Loose foam beads of 2.6 mm whirl inside a clear cover on top of a toy carriage, and the cover must show them and never let them out. Heights count from the top face of the chamber floor's rim. The floor is of polycarbonate. Its rim is 69.8 mm across and carries a melting ridge, 0.5 mm high once welded, on a radius of 33.7 mm; inside it a locating lip of 32.45 mm radius stands 2 mm high. The carriage's body closes round the cover with an opening of 68.1 mm, and the body's underside is 2 mm up at its lengthwise seam, from where its draft brings it down to 1.66 mm at the sides. A rotor sweeps a radius of 28 mm up to 25 mm. The top may reach 89 mm. The toy, about 370 g, may fall 850 mm onto this piece. Yearly need: 100,000.

It must be clear, survive 0.37 x 9.81 x 0.85 = 3.1 J and weld to the floor. Polycarbonate is clear and tough and welds well, though the fall is still to be tested. It is injection moulded in a polished mould.

The wall is 1.3 mm. The side is 33.9 mm in radius at the foot and leans in by 1 degree so that it leaves the core. A crown with a 28.5 mm corner radius leaves only a small flat on top, so a fall meets a curved shell nearly everywhere. The height is 72.5 mm, which leaves the beads ample flight above the rotor.

At the foot a flange 1.6 mm thick reaches 34.9 mm in radius. It fits under the body, with 0.4 mm to spare at the seam but only 0.06 mm at the sides, so the weld must close fully. It is 0.85 mm wider all round than the opening, so the body holds the dome even if the weld should fail. A groove in its underside takes the melting ridge, and the bore slips over the lip with 0.18 mm to spare.

The flange meets the side in a radius of 0.4 mm, as a sharp corner there would be a notch from which polycarbonate cracks under a blow, and a crack could let the beads out. At the edge of the body's opening this radius stands 0.08 mm above the flange, more than the 0.06 mm to spare at the sides. The body's designer is therefore asked for a chamfer of 0.3 mm on the lower edge of the opening, which clears it; 0.55 mm of the flange's overlap still lies flat under the body.

The part in CadQuery (millimetres):

```python
"""Dome, about its own axis. z counts from the ground: the top face of the floor's rim lies at z = 86."""

from math import radians, tan
import cadquery as cq

DRAFT = 1
DOME_R, DOME_TOP, DOME_ROUND, DOME_WALL, FLANGE_R, FLANGE_Z = 33.9, 158.5, 28.5, 1.3, 34.9, (86, 87.6)
FLANGE_ROOT = 0.4                                       # radius between flange and side; a 0.3 chamfer of the body's opening clears it
WELD_R, WELD_W, WELD_HIGH = 33.7, 0.9, 0.5              # the floor's ridge melts into a groove of the dome; drawn as the weld leaves it


def dome_corner(wall=0.0):
    lean = (DOME_TOP - FLANGE_Z[1]) * tan(radians(DRAFT))
    return (DOME_R - wall - lean, DOME_TOP - wall)


def weld_ring(root, tip):
    z = FLANGE_Z[0]
    return (
        cq.Workplane("XZ")
        .polyline([(WELD_R - root / 2, z), (WELD_R + root / 2, z), (WELD_R + tip / 2, z + WELD_HIGH), (WELD_R - tip / 2, z + WELD_HIGH)])
        .close()
        .revolve(360, (0, 0), (0, 1))
    )


flange_root = (DOME_R, FLANGE_Z[1])
outer, inner = dome_corner(), dome_corner(DOME_WALL)
foot = (DOME_R - DOME_WALL + 0.03, FLANGE_Z[0])

section = (
    cq.Sketch()
    .polygon([foot, (FLANGE_R, FLANGE_Z[0]), (FLANGE_R, FLANGE_Z[1]), flange_root, outer, (0, DOME_TOP), (0, DOME_TOP - DOME_WALL), inner, foot])
    .vertices(cq.selectors.NearestToPointSelector(flange_root))
    .fillet(FLANGE_ROOT)
    .reset()
    .vertices(cq.selectors.NearestToPointSelector(outer))
    .fillet(DOME_ROUND)
    .reset()
    .vertices(cq.selectors.NearestToPointSelector(inner))
    .fillet(DOME_ROUND - DOME_WALL)
    .reset()
)

dome = cq.Workplane("XZ").placeSketch(section).revolve(360, (0, 0), (0, 1))
dome = dome.cut(weld_ring(WELD_W + 0.15, WELD_W / 2))

result = dome
```
